Each large joint of a robot arm is closed by a cap over its electronics, 300 a year, in dry halls where people may bump into it. The datum is the plane of four M3 threaded spacers on a 100 mm circle; a circuit board 108 mm across lies 14 mm below it, and wires loop up to 4 mm above it. The joint's housing is 122 mm across, and its open rim slants by 17°, crossing the axis 31.6 mm below the datum, with the spacers at 45° to the slope; on it lies a foam ring 1.5 mm thick, 113 mm inside and 121 outside, to be squeezed to 1 mm.

The cap is a thin cup with a slanted mouth. Milling it from a block would waste nearly all of it, and at 300 a year a simple mould pays. PC-ABS takes knocks well.

Everything draws along the joint's axis, so the mould needs only two halves, parted along the slanted rim. The outside tapers from 124 mm, projected down to the joint's centre, to 121 near the top, about 1° a side, and the walls are 2.5 mm.

Four 12 mm bosses rest on the spacers and set the height, which leaves the rim 1 mm above the housing. The foam is squeezed by a third and can't be crushed by overtightening. Counterbores sink the screw heads and leave 3 mm of plastic beneath them.

The middle of the roof is raised, 4.9 mm above the datum inside, to clear the wire loops. A bead thickens the open rim. It stands 1.6 mm out from the housing, where sharp edges could graze someone who bumps into the joint, so both its outer edges are rounded by 1 mm. The mould's halves part on the bead, between the two roundings.

CAD program (CadQuery, mm):

```python
"""Large cap. z = 0 is the joint's centre, and the mouth looks down; the datum, the plane of the spacers, lies at z = 77.6."""

import math
import cadquery as cq

SEAM_SLOPE = 17
CAP_WALL = 2.5
CAP_GAP = 1
FREE = {3: 3.4}

d, top, seam = 122, 85, 46
columns, post_pcd = 4, 100
cap_seat = 77.6


def polar(radius, angle):
    return radius * math.cos(math.radians(angle)), radius * math.sin(math.radians(angle))


def circle_of(pcd, count, start=0):
    return [polar(pcd / 2, start + 360 * k / count) for k in range(count)]


def turned(profile):
    """A profile of (diameter, z), revolved about z."""
    return cq.Workplane("XZ").polyline([(d / 2, z) for d, z in profile]).close().revolve(360, (0, 0), (0, 1))


def seam_plane(lift=0):
    """The slanted plane between housing and cap."""
    slope = math.radians(SEAM_SLOPE)
    return cq.Plane((0, 0, seam + lift), (0, 1, 0), (-math.sin(slope), 0, math.cos(slope)))


posts = circle_of(post_pcd, columns, 180 / columns)

above_bead = cq.Workplane(seam_plane(CAP_GAP + 2.8)).rect(200, 200).extrude(200)
below_seam = cq.Workplane(seam_plane(CAP_GAP)).rect(200, 200).extrude(-200)

bead = cq.Workplane("XY").circle((d + 3.2) / 2).extrude(top).cut(above_bead)

outside = (
    turned([(0, 0), (d + 2, 0), (d - 1, top - 3), (d - 8, top - 3), (d - 10, top), (0, top)])
    .edges(cq.selectors.RadiusNthSelector(2)).fillet(3)
    .faces(">Z").edges().fillet(1.5)
)
inside = (
    turned([(0, 0), (d + 2 - 2 * CAP_WALL, 0), (d - 1 - 2 * CAP_WALL, top - 3 - CAP_WALL),
            (d - 12, top - 3 - CAP_WALL), (d - 14, top - CAP_WALL), (0, top - CAP_WALL)])
    .edges(cq.selectors.RadiusNthSelector(2)).fillet(1)
    .faces(">Z").edges().fillet(1)
)

cap = outside.union(bead).cut(inside).cut(below_seam)
cap = cap.faces("%CYLINDER").edges("not %LINE").fillet(1)  # the bead's outside; people may bump into its edges

post = turned([(0, cap_seat), (11.7, cap_seat), (12, top - 2.2), (0, top - 2.2)])
screw_hole = turned([(0, cap_seat), (FREE[3], cap_seat), (FREE[3], cap_seat + 3),
                     (7.2, cap_seat + 3), (7.5, top), (0, top)])
for x, y in posts:
    cap = cap.union(post.translate((x, y, 0))).cut(screw_hole.translate((x, y, 0)))

result = cap
```
